Fitters step on the front deck of an assembly cart in a dry hall, and this piece, glued down, gives them grip on its bare aluminium lid. Measured from the cart's middle, x toward the front end and y toward the operator's side, the lid's edge runs through (357, ±283), (378, ±283), (486, ±378), (1031, ±378) and (1078, ±331) mm, with 30 mm radii at the last three corners on each side. Four button-head screws, 9.5 mm across and 2.75 mm high, stand on the lid at x 450 and 1040, y ±310, and must come out without lifting the covering. A steel foot of 185 x 260 mm, long side along y and corners rounded to 5 mm, is screwed to the lid with its middle at (728, 239). We need 60 a year.

Rubber sheet, laser-cut, suits 60 a year: it needs no cutting die, and the outline can follow the lid exactly. The sheet is 3 mm thick, so the 2.75 mm screw heads lie just below the surface that people tread on. The outline stays 3 mm inside the lid's edge all round. Four 12 mm holes clear the 9.5 mm heads.

The steel foot must stand on metal, not on rubber, so the mat is cut away round it with 1 mm of gap. The foot ends at y = 369 and the mat at y = 375. A closed cut-out would leave a strip only 5 mm wide there, which would tear or peel. The cut-out therefore runs out through the edge as an open notch, 187 mm wide.

The part in build123d (millimetres):

```python
"""Front mat."""

from build123d import *

LENGTH, WIDTH, WAIST = 2200, 800, 610
WAIST_X, BAY_X, CORNER = 370, 478, 60  # end of the waist, end of its taper, corner chamfer
MAT_T = 3
SEAM = 1
RIM, LID_X, LID_RIM = 22, 357, 3  # dark rim round the lids, inner end of a lid, pale rim round a mat
LID_SCREWS = [(x, s * 310) for x in (450, 1040) for s in (-1, 1)]
PAD_AT = (-728, -239)  # middle of the steel foot, with x and y counted the other way from all else here
PAD = (185, 260)


def outline(points, radius=0):
    """A closed outline; a corner is rounded by its third number, or else by radius."""
    with BuildSketch() as sketch:
        Polygon(*[p[:2] for p in points], align=None)
        for x, y, *own in points:
            if r := own[0] if own else radius:
                fillet(sketch.vertices().sort_by_distance((x, y, 0))[0], r)
    return sketch.sketch


def window(x0, x1, y0, y1, radius):
    return outline([(x0, y0), (x1, y0), (x1, y1), (x0, y1)], radius)


def beside(line, distance):
    """An open polyline moved to its left."""
    left = [Vector(a[1] - b[1], b[0] - a[0]).normalized() for a, b in zip(line, line[1:])]
    moves = [(a + b) * distance / (1 + a.dot(b)) for a, b in zip([left[0], *left], [*left, left[-1]])]
    return [(p[0] + m.X, p[1] + m.Y) for p, m in zip(line, moves)]


HALF_PLAN = [(WAIST_X, WAIST / 2), (BAY_X, WIDTH / 2), (LENGTH / 2 - CORNER, WIDTH / 2), (LENGTH / 2, WIDTH / 2 - CORNER)]
BAY_PLAN = HALF_PLAN + [(x, -y) for x, y in HALF_PLAN[::-1]]


def lid_plan(inset):
    """The lid's outline, so far inside the cart body's."""
    edge = beside([(LID_X - RIM + inset, WAIST / 2), *BAY_PLAN, (LID_X - RIM + inset, -WAIST / 2)], -inset)
    return outline([(*edge[0], 0), (*edge[1], 0), *edge[2:-2], (*edge[-2], 0), (*edge[-1], 0)], 30)


cut_out = window(-PAD_AT[0] - PAD[0] / 2 - SEAM, -PAD_AT[0] + PAD[0] / 2 + SEAM, -PAD_AT[1] - PAD[1] / 2 - SEAM, WIDTH / 2, 4)

with BuildPart() as sheet:
    with BuildSketch():
        add(lid_plan(RIM + LID_RIM))
        add(cut_out, mode=Mode.SUBTRACT)
        with Locations(*LID_SCREWS):
            Circle(6, mode=Mode.SUBTRACT)
    extrude(amount=MAT_T)

result = sheet.part
```
